Pleated bellows cover the front of a lifting column. Each of their four ends needs a frame, and I want one piece for all four: 600 a year.

Origin on the column's axis, x ahead, y across. The bellows are 352 mm wide outside and run from x = 210 to 348, open towards the column; they are taped on with hook-and-loop.

Two frames ride on the carriage past rails that are 34 mm wide, centred at y = ±125, and reach x = 234, on seats that reach x = 208 out to y = ±155. They are screwed to the edge of a plate that spans x = 260 to 285, with M6 at x = 272.5 and y = -90, 0 and 90. The other two frames stand still, one on standoffs over the column's foot and one under its cap, with M6 at the same places. Rubber buffers of 40 mm diameter strike the carriage's two frames at (272.5, ±120), with up to 6 kN each and the plate behind them. Dry air, cardboard dust.

A flat U of 3 mm S235, laser-cut and zinc-plated, serves all four places, since it is the same from both faces.

Its outside is 350 x 140 mm, 1 mm inside the cloth on either side and 2 mm ahead of it in front. The notch is 294 mm wide, so each leg passes its rail with 5 mm to spare and still offers 28 mm for the tape. The notch ends at x = 250, 16 mm ahead of the rails. The tightest gap is at the legs' ends, which pass the rails' seats with 2 mm.

That edge also suits the buffers: their 40 mm faces begin at x = 252.5 and land wholly on metal. The carriage's plate backs a strip 25 mm wide, so 6 kN on about 40 x 25 mm is only 6 MPa, and the thin sheet just passes it on.

Three 6.6 mm holes take the screws. Edges are broken by 0.3 mm to spare cloth and fingers.

The part in build123d (millimetres):

```python
"""Bellows frame."""

from collections import namedtuple
from build123d import *

UP = (0, 0, 1)
DOWN = (0, 0, -1)
ON_BASE = (Align.CENTER, Align.CENTER, Align.MIN)
CLEAR = {3: 3.4, 4: 4.5, 5: 5.5, 6: 6.6, 8: 9, 10: 11, 12: 13.5, 16: 20}
EDGE_BREAK = 0.3  # plates too large for the tumbler have their cut edges broken at the bench


def grid(xs, ys):
    return [(x, y) for x in xs for y in ys]


def both(size):
    return -size, size


def at_z(z, points):
    return [(x, y, z) for x, y in points]


COLUMN_W = 350
RAIL_X = 205
Guide = namedtuple("Guide", "name rail block gap height holes screw pitch")
LIFT_GUIDE = Guide("linear guide size 35, rail with two wiped ball blocks", (34, 29), (112, 70), 7.5, 55, grid(both(25), both(25)), 8, 80)
CARRIAGE, CARRIAGE_X, END_FRAME_T = (380, 340, 25), RAIL_X + LIFT_GUIDE.height, 3
BELLOWS_X = (210, 350)
END_FRAME_NOTCH = (250, 147)
END_FRAME_SCREWS = grid([CARRIAGE_X + CARRIAGE[2] / 2], (-90, 0, 90))


def facing(points, way=UP):
    return [Plane(point, z_dir=way).location for point in points]


def holes(points, diameter, depth, way=DOWN):
    with Locations(*facing(points, way)):
        Cylinder(diameter / 2, depth, align=ON_BASE, mode=Mode.SUBTRACT)


def break_edges():
    """Round both faces of a plate, before its screw holes go in."""
    chamfer(edges().filter_by(Plane.XY), EDGE_BREAK)


def oblong(xs, ys, radius=0, mode=Mode.ADD):
    with Locations((sum(xs) / 2, sum(ys) / 2)):
        size = [abs(b - a) for a, b in (xs, ys)]
        RectangleRounded(*size, radius, mode=mode) if radius else Rectangle(*size, mode=mode)


with BuildPart() as frame:
    with BuildSketch():
        oblong(BELLOWS_X, both(COLUMN_W / 2), 2)
        oblong((0, END_FRAME_NOTCH[0]), both(END_FRAME_NOTCH[1]), 2, Mode.SUBTRACT)
    extrude(amount=END_FRAME_T / 2, both=True)
    break_edges()
    holes(at_z(END_FRAME_T / 2, END_FRAME_SCREWS), CLEAR[6], END_FRAME_T)

result = frame.part
```
